Behind a coater's vacuum chamber hang a gate valve and a turbopump. This part leads from the chamber's wall to their flange and carries them.
- Datum: the chamber's upright axis. The wall is round, 250 mm inside radius, 6 mm thick, of 304L. The port looks straight back.
- The CF200 flange's face is 400 mm from the axis. The flange is bored to fit this part, which ends against a shoulder 8 mm behind the face.
- The clear bore must be 200 mm, as in the valve. A screen disc of that size sits in it.
- Valve and pump weigh 57 kg and bend the part with 150 N·m at the wall.
- Full vacuum inside, below 1e-3 Pa; air outside.
- The joint to the wall is made from inside the chamber, so that no crevice faces the vacuum.
- We build 20 machines a year, one in each.

A short length of 304L tube, 206 mm outside and 200 mm inside, does the whole job. It welds to wall and flange without filler of another kind, and its bore runs on into the valve without a step.

- **Wall, 3 mm.** The hanging pump bends it with 150,000 / 95,700 = 1.6 MPa, where 95,700 mm³ is the tube's section modulus. The outside air adds 0.1 x 103 / 3 = 3.4 MPa. Both are small.
- **Inner end.** A tube that ends flush with a round wall needs a saddle cut. This one goes through the wall instead and is sawn square. At the tube's sides, 103 mm off centre, the wall's inner face is √(250² - 103²) = 227.8 mm back from the axis. The tube ends at 226 mm, so its rim stands inside the wall all round and can be welded there.
- **Length.** 400 - 8 - 226 = 166 mm.

CAD program (FreeCAD, mm):

```python
"""Pump tube. Its inner end lies on z = 0, 226 behind the chamber's axis; z runs straight back to the flange."""

import FreeCAD as App
import Part
from FreeCAD import Vector

PUMP_FACE = 400
PUMP_TUBE = 206
PUMP_BORE = 200
PUMP_MOUTH = 226
SOCKET = 8


def make_ring(bore, outside, high):
    """A ring that stands on z = 0; with no bore, a disc."""
    ring = Part.makeCylinder(outside / 2, high)
    if bore:
        ring = ring.cut(Part.makeCylinder(bore / 2, high))
    return ring


result = make_ring(PUMP_BORE, PUMP_TUBE, PUMP_FACE - SOCKET - PUMP_MOUTH)
Part.show(result)
```
